- Rear member of the welded tray that carries a catamaran's equipment.
- Datum: the rail's middle, at half height.
- Side rails: 30 x 70 mm box section, 3 mm wall, centrelines 475 mm to each side. They meet this rail at square corners.
- On top: a 2 mm floor, held by 4.8 mm tapping screws at 0, ±200 and ±330 mm.
- Aft face: two deck posts at ±410 mm, each with two M8 bolts 18 mm above and below the datum, and 250 N down on each.
- Aft face: two corner plates centred at ±458 mm, each with eight tapping screws, in two columns 26 mm apart and four rows 15 mm apart.
- Aft face: two 30 mm square arms are welded on at ±160 mm, 20 mm below the datum, with 75 N on each, 185 mm aft.
- Below: a camera on one M8 bolt, 280 mm to starboard.
- The bolts must not crush the rail. Salt spray.
- 20 a year.

A mitred corner only closes if both rails have the same section, so this one is also 30 x 70 x 3 mm 6061-T6 box. It is sawn at 45° at both ends, 980 mm long outside and 920 mm inside, so that no end stays open.

Strength does not decide it: posts and arms together bend the rail by 250 N x 65 mm + 75 N x 315 mm = 40 N m, which is 4 MPa on its 9,520 mm³.

The holes carry the detail. For each M8 bolt there is a 14 mm hole right through, into which a crush tube is welded, so that tightening squeezes the tube and not the box. Tapping screws get 3.9 mm pilots, and the 3 mm wall gives them their thread. The corner plates' pilots go through the aft wall only.

The part in FreeCAD (millimetres):

```python
"""Aft rail. From its middle, X runs to port, Y aft and Z up."""

import math
import FreeCAD as App
import Part
from FreeCAD import Vector

TRAY_H = 70
TRAY_RAIL = 30
TRAY_WALL = 3
TRAY_Y = 475
TRAY_AFT_X = 1065
RAIL_BOLT_DZ = 18
FLOOR_AFT_YS = (-330, -200, 0, 200, 330)
GUSSET_PITCH = (26, 15)
GUSSET_Y = 458
SLEEVE_HOLE = {6: 12.2, 8: 14, 10: 16}
BOX = 30
DECK_POSTS = [(600, TRAY_Y + BOX), (TRAY_AFT_X + BOX, 410)]
DOME_AT = (TRAY_AFT_X, 280)
PILOT = 3.9  # for 4.8 tapping screws
PORT = Vector(0, -1, 0)  # named for the boat's axes; on this rail it points forward
DOWN = Vector(0, 0, -1)
BOTH = (-1, 1)


def sawn(length, w, h, wall, mitres=(0, 0)):
    """A length of rectangular tube along X about the origin; a mitre lengthens its +Y side."""
    left, right = [w / 2 * math.tan(math.radians(mitre)) for mitre in mitres]
    corners = [
        Vector(-length / 2 + left, -w / 2, -h / 2),
        Vector(length / 2 - right, -w / 2, -h / 2),
        Vector(length / 2 + right, w / 2, -h / 2),
        Vector(-length / 2 - left, w / 2, -h / 2),
    ]
    outside = Part.Face(Part.makePolygon(corners + corners[:1])).extrude(Vector(0, 0, h))
    bore = Part.makeBox(length + 2 * w, w - 2 * wall, h - 2 * wall,
                        Vector(-length / 2 - w, -w / 2 + wall, -h / 2 + wall))
    return outside.cut(bore)


def holes(points, way, d, depth):
    """Cylinders to cut away, that start at the points and run along way."""
    return [Part.makeCylinder(d / 2, depth, Vector(*p), way) for p in points]


def about(size):
    return -size / 2, size / 2


GUSSET_SPOTS = [(a * GUSSET_PITCH[0] / 2, b * GUSSET_PITCH[1]) for a in BOTH for b in (-1.5, -0.5, 0.5, 1.5)]


def tray_rail(length, mitres, upright=(), across=(), gussets=(), wall=TRAY_WALL):
    """A rail of the tray, +Y outboard. upright: (x, d) and across: (x, z) are holes right through."""
    rail = sawn(length, TRAY_RAIL, TRAY_H, wall, mitres)
    tools = []
    for x, d in upright:
        tools += holes([(x, 0, TRAY_H / 2)], DOWN, d, TRAY_H)
    tools += holes([(x, TRAY_RAIL / 2, z) for x, z in across], PORT, SLEEVE_HOLE[8], TRAY_RAIL)
    for x in gussets:
        tools += holes([(x + u, TRAY_RAIL / 2, z) for u, z in GUSSET_SPOTS], PORT, PILOT, wall)
    for tool in tools:
        rail = rail.cut(tool)
    return rail


upright = [(y, PILOT) for y in FLOOR_AFT_YS] + [(-DOME_AT[1], SLEEVE_HOLE[8])]
across = [(a * DECK_POSTS[1][1], b * RAIL_BOLT_DZ) for a in BOTH for b in BOTH]

result = tray_rail(2 * TRAY_Y, (45, 45), upright, across, about(2 * GUSSET_Y))
Part.show(result)
```
